Each pole of a vacuum breaker has a preloaded spring between its moving contact stem and the drive's crosspiece. A stud through the spring holds the two together and lets the crosspiece travel on once the contacts touch. Positions run from the stem's end face toward the drive, in mm.

- Stem: soft copper, tapped M12, 19 deep.
- Spring seat: from 0 to 7, bore 12.2.
- Crosspiece: bore 12.2, from 48 to 64 when open; it slides 3 toward the stem at each closing.
- Two thin M12 nuts, each 6 high, stop it at 64. They are set from the open end, and the stud must be held meanwhile.
- The braid's nut begins just beyond 88; the stud runs up to 1.5 toward it.
- Pull when open: 190 N/mm x 9 mm = 1,700 N.
- Dry SF6, -40 to +40 °C, 10,000 operations.
- Make 9,000 a year.

The crosspiece has to slide on this stud and pull on it through two nuts. I make it from 12 mm bright bar of C45, whose drawn surface already fits the 12.2 mm bores. Only the threads, end chamfers and flats are cut, and it is zinc-plated.

One M12 thread enters the copper by 17 mm, 2 mm short of the thread's depth there. That length spreads the pull over the soft metal. In the stud itself 1,700 N makes 1,700/76 = 22 MPa at the thread's core, which leaves plenty for the jerk of opening.

The other thread starts at 61 mm, 3 mm inside the crosspiece's open position, so the nuts can be set inward as well. The stud ends at 82 mm and, with the nuts at 64, stays 4.5 mm off the braid's nut even past open. Nuts set inward bring it nearer by as much: at the full 3 mm, 1.5 mm is left. Its last 5 mm have two flats, 8 mm across, for a spanner that holds it while the nuts are locked.

The part in FreeCAD (millimetres):

```python
"""Contact stud. Bright bar, M12 at both ends; a spanner holds its flats while the nuts are set. The origin lies on the end of the moving stem."""

import FreeCAD as App
import Part
from FreeCAD import Vector

SIDES = (-1, 1)
STEM_TAP = (12, 19, 25)
STEM_D = 22
CLAMP_LONG = 24
MOVING_CLAMP_X = 50
STEM_END_X = MOVING_CLAMP_X + CLAMP_LONG / 2
SPRING_CUP_T = 3
CONTACT_SPRING = (38, 6.5, 45, 54)  # outside, wire, fitted, free
TRUNNION_LONG = 16
TRUNNION_X = STEM_END_X + SPRING_CUP_T + CONTACT_SPRING[2] + TRUNNION_LONG / 2
NUTS_S = TRUNNION_X + TRUNNION_LONG / 2 - STEM_END_X
STUD_THREADS = ((-17, 3), (NUTS_S - 3, NUTS_S + 18))  # along the contact stud, from the stem's end
STUD_FLATS = (8, 5)  # across, length


def block(x, y, z):
    return Part.makeBox(abs(x[1] - x[0]), abs(y[1] - y[0]), abs(z[1] - z[0]), Vector(min(x), min(y), min(z)))


start, end = STUD_THREADS[0][0], STUD_THREADS[1][1]
stud = Part.makeCylinder(STEM_TAP[0] / 2, end - start, Vector(0, 0, start))
stud = stud.makeChamfer(1.2, [e for e in stud.Edges if isinstance(e.Curve, Part.Circle)])
# the seam is turned to +y, where a flat cuts it off the end's chamfer
stud = stud.rotated(Vector(0, 0, 0), Vector(0, 0, 1), 90)
for s in SIDES:
    stud = stud.cut(block((-STEM_D, STEM_D), (s * STUD_FLATS[0] / 2, s * STEM_D), (end - STUD_FLATS[1], end)))

result = stud.removeSplitter()
Part.show(result)
```
